Each suction cup of a panel lifter hangs on an upright stem, which also leads the suction to it.

Requirements:
- A tube clamp grips the stem: bore 25.1 mm, 40 mm long. The cup's height must be adjustable in it by some 40 mm in all.
- Below the clamp, a loose flange 17 mm thick, with a 17 mm bore, lies between stem and cup. The stem must press it down and be sealed in its bore.
- The cup's steel boss has a G3/8 thread, with a screen 14 mm below its top that must not be touched.
- On top goes a G1/8 hose fitting with 6 mm of thread.
- Worst load: 294 N pull, or 250 N sideways at the cup's lip, 73 mm below the flange's top.
- Low weight counts. 40 a year, in damp air.

Clamp, flange and cup all lie on one axis, so this is a turned part. In 6061 it is light, doesn't rust and threads cleanly.

The upper part is 25 mm across and 88 mm long: 40 mm for the clamp and 48 mm for setting the height. Its lower end forms a shoulder that presses on the flange.

Below that, a 29 mm shank passes the 17 mm flange and enters the boss by 12 mm, which leaves 2 mm to the screen. Its first part is a close 16.94 mm fit in the flange. A groove there, 14.6 mm across, squeezes a 1.5 mm O-ring by a fifth.

The groove is the weakest section. With 250 N at the lip, 67 mm away, it sees 63 MPa, well within this alloy's strength.

An 8.8 mm hole, drilled from both ends, carries the air. It is also the core size for the G1/8 thread, which is 8 mm deep.

The part in CadQuery (millimetres):

```python
"""Cup stem. The shoulder that meets the flange lies at z = 0."""

import cadquery as cq

G8 = 9.73
G38 = 16.66
G8_CORE = 8.8
TUBE = 25
STEM_L, STEM_BORE = 88, G8_CORE
SHANK_D = G38
SHANK_L = 29
SHANK_GROOVE_D = 14.6
SHANK_GROOVE_W = 2
SHANK_GROOVE_AT = 6
SEAT_D, SEAT_L = 17, 11.5


def turned(profile):
    """A solid of revolution about Z from (radius, z) corners."""
    return cq.Workplane("XZ").polyline(profile).close().revolve(360, (0, 0), (0, 1))


STEM_THREAD_L, SHANK_SEAT = 8, SEAT_D / 2 - 0.03

r, groove, bore, screw = TUBE / 2, SHANK_GROOVE_D / 2, STEM_BORE / 2, SHANK_D / 2
low, high = -SHANK_GROOVE_AT - SHANK_GROOVE_W / 2, -SHANK_GROOVE_AT + SHANK_GROOVE_W / 2

result = turned([(bore, -SHANK_L), (screw - 1.1, -SHANK_L), (screw, 1.1 - SHANK_L), (screw, -SEAT_L), (SHANK_SEAT, 1 - SEAT_L),
                 (SHANK_SEAT, low), (groove, low), (groove, high), (SHANK_SEAT, high), (SHANK_SEAT, 0),
                 (r, 0), (r, STEM_L - 1), (r - 1, STEM_L), (G8 / 2, STEM_L), (G8 / 2, STEM_L - STEM_THREAD_L), (bore, STEM_L - STEM_THREAD_L)])
```
